Needed: the holder in which a pool robot's jet nozzle turns sideways by 15° each way and is then clamped by hand.

Take the centre of the nozzle's ball as datum, with A along the jet and H up, in mm. The ball has a radius of 34 and a flat top at H 32. A 5 mm pin below and the M5 stud of a hand knob above lie on the H axis. The knob's 13 mm foot presses from outside at H 35, with about 500 N when tight. The nozzle goes in from the front.

The mounting wall is at A -21, with a 54 mm water port and four holes for 3.5 mm screws on an 80 circle at 45°. The screws come through from behind and reach 10 past the wall. The recess leaves 53 to each side at H 0, narrowing to 42 at its floor, H -42.

The jet pushes back with about 9 N. Sun and chlorinated water. 40,000 a year.

Clamping decides the shape. The top is flat inside and outside and about 3 mm thick, so the knob pinches it directly against the nozzle's flat instead of bending a curved wall.

The bore starts at 68.4 mm across and opens 0.55° toward the front. This is the mould's draft, and it also lets the 68 mm ball in. The pin and stud turn in 5.3 mm holes, which side pins in the mould form.

It is injection-moulded in black, UV-stabilised ABS, since plain ABS turns brittle in the sun. The wall is 3 to 4 mm thick around the ball. A 2.5 mm eight-sided flange, 80 mm across its flats, spreads the load on the mounting wall and clears the recess's floor by 2 mm. Four bosses, 13 mm long with pilots 11.5 deep, take the screws from behind, so no screw head shows in the recess.

CAD program (CadQuery, mm):

```python
"""Outlet collar."""

import math
import cadquery as cq

RECESS_BACK = -21
BALL_R = 34
BALL_FLAT = 32
COLLAR_R, COLLAR_FRONT, COLLAR_FLAT, COLLAR_PCD, PIVOT_BORE = 37.6, 6.5, 35, 80, 5.3


def tan(angle):
    return math.tan(math.radians(angle))


def polar(r, angle):
    return r * math.cos(math.radians(angle)), r * math.sin(math.radians(angle))


def prism(points):
    """An outline of (x, z) points drawn along Y."""
    return cq.Workplane("XZ").polyline(points).close().extrude(50, both=True)


def post(d, start, end, draft=0.6):
    """A round boss or pin along X, d across at start, that narrows toward end."""
    return (
        cq.Workplane(cq.Plane((0, 0, 0), (0, -1, 0), (0, 0, 1)))
        .polyline([(0, start), (d / 2, start), (d / 2 - abs(end - start) * tan(draft), end), (0, end)])
        .close()
        .revolve(360, (0, 0, 0), (0, 1, 0))
    )


def collar_screws():
    return [polar(COLLAR_PCD / 2, 45 + 90 * k) for k in range(4)]


def collar_bore(start=RECESS_BACK - 1):
    return post(2 * BALL_R + 0.4, start, COLLAR_FRONT + 1, -0.55).intersect(
        prism([(-40, -50), (40, -50), (40, BALL_FLAT + 0.42), (-40, BALL_FLAT - 0.32)])
    )


flange = RECESS_BACK + 2.5
collar = (
    post(2 * COLLAR_R + 0.5, RECESS_BACK, COLLAR_FRONT)
    .intersect(prism([(-40, -50), (40, -50), (40, COLLAR_FLAT - 0.37), (-40, COLLAR_FLAT + 0.37)]))
    .faces(">X")
    .edges()
    .fillet(1.8)
)
plate = (
    cq.Workplane("YZ", origin=(RECESS_BACK, 0, 0))
    .transformed(rotate=(0, 0, 22.5))
    .polygon(8, 2 * (COLLAR_R + 2.4) / math.cos(math.pi / 8))
    .extrude(flange - RECESS_BACK)
    .edges("|X")
    .fillet(6)
)
collar = collar.union(plate)
for y, h in collar_screws():   # screw bosses
    collar = collar.union(post(7.4, RECESS_BACK, RECESS_BACK + 13).translate((0, y, h)))
    collar = collar.cut(post(2.9, RECESS_BACK, RECESS_BACK + 11.5, 0.5).translate((0, y, h)))
collar = collar.cut(collar_bore())
collar = collar.cut(cq.Workplane("XY").cylinder(100, PIVOT_BORE / 2))

result = collar
```
